The right-hand end of a switchgear lineup shows a bare steel wall with rivet heads 3.6 mm proud and an open 50 mm cable hole. We want a smooth cover over its front half; a separate rear cover meets it at 665 mm from the front.

Measured from the wall's front edge (y) and the floor (z), the wall is 2,210 mm high up to y 380 and 1,905 mm behind that. It has M6 threads at (35, 60), (35, 950), (35, 1,820), (35, 2,150), (357, 2,150), (642, 325), (642, 1,050) and (642, 1,765). The cable hole is at (280, 1,700). Five 12.5 mm clearance holes for a next panel's rivets and two M6 threads for coupling it are open here too. So is a notch at the inner corner of the step, from y 380 to 386 and from z 1,900 to 1,905. The lineup is IP4X: no 1 mm wire may enter it.

The cover carries only its own weight, but its face must stay flat however hard the screws are tightened. The room is dry, and 250 mm is free beside the wall. We make 200 lineups a year, each with one of these. Our punch takes sheets up to 1,250 mm wide.

A flat sheet would rock on the rivet heads, so the cover is a pan 20 mm deep whose rims at the bottom, at the rear and beside the step stand on the wall. The front rim lies 1 mm off it, over the 5 mm round of the wall's front edge, and the two top rims pass 3 mm above it. It is punched from 2 mm steel DC01, folded and powder coated. At 664.5 mm wide it fits the punch with its rims unfolded. It follows the step in the wall and stands 5 mm higher at both levels. A relief cut at the inner corner of the step keeps the two rims there from running into each other.

The cover alone doesn't make this end IP4X: it leaves a 3 mm slit at the top and an opening of 18 × 26 mm at the relief, and the wall behind is open. So the wall itself must keep wires out. Its designer is asked to have the lineup's right-hand wall punched without the 50 mm cable hole, the five 12.5 mm holes and the two coupling threads, which nothing uses at this end. The wall's 6 × 5 mm notch lies right beside the cover's relief and also leads into the panel; the same designer is asked to have it welded shut and ground flush. The cover fits that wall unchanged, as the eight M6 threads for its screws stay. Until the wall has these changes, this end isn't IP4X.

Plain screws would pull the face in, because nothing supports it 18 mm off the wall. Each of the eight holes therefore lies in a dimple 4 mm deep, which leaves 20 − 4 = 16 mm from wall to screw head. Shoulder screws with a 16 mm shoulder seat on the wall and can't dish the sheet. Their 8 mm shoulders have 1 mm of play all round in 10 mm holes, so all eight line up, and the heads hide the gaps.

CAD program (OpenSCAD, mm):

```openscad
// Right front cover.

$fn = 96;

COVER_T = 2;
DIMPLE = [16, 4, 10];  // across, deep, hole: ISO 273 coarse for the 8 shoulder of an end cover screw, whose head hides it
LV_TOP_Z = 2210;
LV_DEPTH = 380;
END_DEPTH = 20;
END_SEAM = 665;
END_TOP = 1910;
END_SCREWS_FRONT = [[35, 60], [35, 950], [35, 1820], [35, 2150], [357, 2150], [642, 325], [642, 1050], [642, 1765]];

face = END_DEPTH - COVER_T;
edge = 2 * COVER_T + 0.5;
y0 = 0;
y1 = END_SEAM - 0.5;
high = LV_TOP_Z + 5;
relief = 6;
eps = 0.01;

function arc(centre, r, from, to) =
    let (n = $fn / 4)
    [for (i = [0:n]) let (a = from + (to - from) * i / n) centre + r * [cos(a), sin(a)]];

// Folded sheet along z, its outer corner at x = END_DEPTH, y = 0; the inside radius is one thickness.
module fold(length, t = COVER_T) {
    centre = [END_DEPTH - 2 * t, 2 * t];
    linear_extrude(length)
        polygon(concat(
            [[0, 0]],
            arc(centre, 2 * t, -90, 0),
            [[END_DEPTH, 20], [END_DEPTH - t, 20]],
            arc(centre, t, 0, -90),
            [[0, t]]
        ));
}

// Round form with 45 degree flanks; its foot runs on by eps below z = 0.
module emboss(d, height) {
    translate([0, 0, -eps])
        cylinder(h = height + eps, r1 = d / 2 + height + eps, r2 = d / 2);
}

// Places children at the screws, with z pointing into the cover.
module at_screws(x) {
    for (p = END_SCREWS_FRONT)
        translate([x, p[0], p[1]]) rotate([0, -90, 0]) children();
}

module sheet() {
    translate([face, 0, 0]) rotate([90, 0, 90])
        linear_extrude(COVER_T)
            polygon([
                [y0 + edge, edge],
                [y1 - edge, edge],
                [y1 - edge, END_TOP - edge],
                [LV_DEPTH - edge, END_TOP - edge],
                [LV_DEPTH - edge, high - edge],
                [y0 + edge, high - edge]
            ]);

    // upright edges
    translate([0, y0, edge]) fold(high - 2 * edge);
    translate([0, y1, edge]) mirror([0, 1, 0]) fold(END_TOP - 2 * edge);

    // bottom and top edges
    translate([0, y1 - edge, 0]) rotate([90, 0, 0]) fold(y1 - y0 - 2 * edge);
    translate([0, y0 + edge, high]) rotate([-90, 0, 0]) fold(LV_DEPTH - y0 - 2 * edge);

    // step
    translate([0, LV_DEPTH, END_TOP]) rotate([-90, 0, 0]) fold(y1 - edge - LV_DEPTH);
    translate([0, LV_DEPTH, END_TOP + END_DEPTH + relief]) mirror([0, 1, 0])
        fold(high - edge - (END_TOP + END_DEPTH + relief));
}

difference() {
    union() {
        difference() {
            sheet();
            translate([-eps, LV_DEPTH - relief, END_TOP - relief])
                cube([END_DEPTH + 2 * eps, relief, END_DEPTH + 2 * relief]);  // relief
        }
        at_screws(face) emboss(DIMPLE[0], DIMPLE[1]);
    }
    at_screws(END_DEPTH) emboss(DIMPLE[0], DIMPLE[1]);
    at_screws(END_DEPTH) cylinder(h = END_DEPTH, d = DIMPLE[2]);
}
```
